- Fills the mouth in the front cover of an outdoor robotic mower. It must look like a grille, yet keep hose water out.
- Datum: x across from the middle, y rearward from the rear axle, z up from the ground.
- Cover: opening x ±168, from z 190 up to about 220; the wall round it is 3 mm thick. The grille is fitted from below and stays with the cover.
- Frame below: its edge runs from (±56, −405) through (±63, −396) to (±194, −372). On it lies a foam gasket 3.5 mm wide, whose top is pressed down to z 190.
- Load: the foam pushes back with about 0.05 N/mm².
- Sun and thrown grass; one per machine, 3,000 a year.

The part must seal, so the grille is a closed wall with bars on its face. It is moulded in ASA, which stands sunlight.

The wall bends with the frame's edge. It is 2.8 mm thick at its foot and tapers to about 2.1 mm at its top; the two short slants beside the middle are thinner, 2.0 mm at the foot and about 1.35 mm at the top. It laps 5 mm behind the cover at each end, where it stands 0.3 to 2 mm clear of the cover's inner face. Its top edge follows the underside of the cover's roof with 0.1 mm of play. Elastic sealant must close both joints, at the ends right down to the foot.

A sill at its foot, about 2.6 mm thick, reaches forward to the frame's edge and covers the gasket across the mouth. Over some 340 mm the foam pushes with 340 × 3.5 × 0.05 = 60 N, spread along the sill. Its root has a 0.5 mm radius.

Four louvres on each side, about 2 mm high at 5.5 mm pitch, and one bar in the middle give the look. All of them point forward, so a single slide forms the face, and the mould parts under the sill.

The model, in build123d:

```python
"""Grille."""

import math
from functools import cache
from build123d import *

WALL = 3
SLIM_DRAFT = 0.6  # ribs, pins and deep cores
RIB_R = 0.7
GASKET_GAP = 2
SPINE_X, FRAME_REAR, NOSE_Y = 77.5, -86, -405
WING = [(194, -372, 38), (194, -306, 33), (SPINE_X, -303, 72), (SPINE_X, FRAME_REAR, 24)]
COVER_HALF = [(46, -414.5, 14), (67, -395, 22), *WING]
FRAME_HALF = [(56, NOSE_Y, 6), (63, -395.7, 6), *WING]
FRAME_Z = (144, 188)
COVER_Z = FRAME_Z[1] + GASKET_GAP
COVER_TOP = 241.5
PLINTH_Z = 243
GRILLE_X, GRILLE_LAP, LOUVRES = 168, 5, 4
FASCIA = (10, 0.5)  # height and step of the band round the cover's top, which stands back and not out
SPINE_HALF = [(57.5, -376, 44), (53, -98, 18)]
FORWARD = Plane.XZ  # x stays, y is the height, z points ahead
SIDEWAYS = Plane.YZ  # x is the product's y, y the height, z points to the left


def slope(angle):
    return math.tan(math.radians(angle))


def both(half):
    """A whole outline from the corners of its left half."""
    return [*half, *[(-c[0], *c[1:]) for c in reversed(half) if c[0]]]


def oblong(x0, x1, y0, y1, r=0):
    return [(x1, y0, r), (x1, y1, r), (x0, y1, r), (x0, y0, r)]


def outline(corners, inset=0, z=0):
    """A closed wire through corners (x, y) or (x, y, radius), its sides moved in by inset."""
    points = [Vector(c[0], c[1], z) for c in corners]
    hand = math.copysign(1, sum(a.cross(b).Z for a, b in zip(points, points[1:] + points[:1])))
    turns = []
    for k, (corner, point) in enumerate(zip(corners, points)):
        a, b = (point - points[k - 1]).normalized(), (points[(k + 1) % len(points)] - point).normalized()
        point += Vector(-a.Y - b.Y, a.X + b.X) * (hand * inset / (1 + a.dot(b)))
        angle = math.atan2(a.cross(b).Z, a.dot(b))
        if len(corner) < 3 or not corner[2]:
            turns.append([point])
            continue
        r = max(corner[2] - inset * hand * math.copysign(1, angle), 0.4)
        reach = r * math.tan(abs(angle) / 2)
        turns.append([point - a * reach, point + (b - a).normalized() * r * (1 / math.cos(angle / 2) - 1), point + b * reach])
    edges = []
    for turn, following in zip(turns, turns[1:] + turns[:1]):
        if len(turn) == 3:
            edges.append(Edge.make_three_point_arc(*turn))
        edges.append(Edge.make_line(turn[-1], following[0]))
    return Wire(edges)


def prism(corners, z0, z1, draft=0, inset=0, at=Plane.XY):
    """The outline raised from z0 to z1, narrowing by the draft as it goes."""
    if draft and all(len(c) > 2 and c[2] for c in corners):
        return at * Solid.make_loft([outline(corners, inset, z0), outline(corners, inset + abs(z1 - z0) * slope(draft), z1)], ruled=True)
    solid = Solid.extrude(Face(outline(corners, inset, z0)), (0, 0, z1 - z0))
    if draft:
        solid = solid.draft([f for f in solid.faces() if abs(f.normal_at().Z) < 0.5], Plane((0, 0, z0), z_dir=(0, 0, z1 - z0)), draft)
    return at * solid


def across(corners, inset=0, half=260):
    """A side profile (y, z) drawn across the machine."""
    return prism(corners, -half, half, inset=inset, at=SIDEWAYS)


def rim_edges(solid, way=1):
    """The edges round the faces that look up, or down."""
    tops = [f for f in solid.faces() if way * f.normal_at().Z > 0.5]
    return [e for e in ShapeList(e for f in tops for e in f.edges()) if sum(e in f.edges() for f in tops) == 1]


def inside_corners(solid, where=lambda middle: True):
    """The edges in which two faces meet in a sharp inside corner, chosen by where their middle lies."""
    sides, corners = {}, []
    for face in solid.faces():
        for edge in face.edges():
            sides.setdefault(edge, []).append(face)
    for edge, faces in sides.items():
        if len(faces) == 2 and where(edge @ 0.5):
            a, b = (face.normal_at(edge @ 0.5) for face in faces)
            corners += [edge] * (a.cross(b).dot(edge % 0.5) < -0.3)
    return corners


COVER_PLAN, FRAME_PLAN, SPINE_PLAN = both(COVER_HALF), both(FRAME_HALF), both(SPINE_HALF)
COVER_SIDE = [(-440, 170), (-60, 170), (-60, COVER_TOP), (-330, COVER_TOP, 900), (-440, COVER_TOP - 110 * slope(10.5))]


@cache
def cover_form(inset):
    """The T cover's outside, or with inset its room."""
    with BuildPart() as form:
        add(prism(COVER_PLAN, COVER_Z, 250, 1.5, max(inset, FASCIA[1])))
        add(across(COVER_SIDE, inset), mode=Mode.INTERSECT)
        fillet(rim_edges(form.part), 3.8 - inset)
        if not inset:
            add(prism(COVER_PLAN, COVER_Z, 250, 1.5) & across(COVER_SIDE, FASCIA[0]))
        add(prism(SPINE_PLAN, 220, PLINTH_Z - inset, 3, inset - 2.6))
    return form.part


def grille_plan(front, back):
    """A strip along the grille's face, between two distances ahead of it."""
    line = both([(-188, -367), (-58, -390), (-50, -398)])
    return [(x, y - front) for x, y in line] + [(x, y - back) for x, y in reversed(line)]


def bar(z, half, ahead, x0, x1):
    return prism(grille_plan(ahead, -1), z - 6, z + 6) & prism(oblong(x0, x1, z - half, z + half), 360, 412, SLIM_DRAFT, at=FORWARD)

sill = bar(COVER_Z + 1.2, 1.7, 12, -GRILLE_X - 0.7, GRILLE_X + 0.7) & prism(FRAME_PLAN, COVER_Z, COVER_Z + 5)
with BuildPart() as grille:
    add(prism(grille_plan(0.2, -2.6), COVER_Z, 240, 0.5))
    add(cover_form(WALL + 0.1), mode=Mode.INTERSECT)
    add(prism(oblong(-GRILLE_X - GRILLE_LAP, GRILLE_X + GRILLE_LAP, -430, -350), COVER_Z, 240, SLIM_DRAFT), mode=Mode.INTERSECT)  # its ends stop short of where the cover would thin them
    add([sill, bar(COVER_Z + 5, 1.6, 7, -49, 49),
         *[bar(COVER_Z + 8 + 5.5 * k, 1.3, 2.6, side * 62, side * 156) for k in range(LOUVRES) for side in (1, -1)]])
    fillet(inside_corners(grille.part, lambda p: abs(p.X) < 1 or COVER_Z + 2 < p.Z < COVER_Z + 3), RIB_R - 0.2)  # roots of the sill and the bar

result = grille.part
```
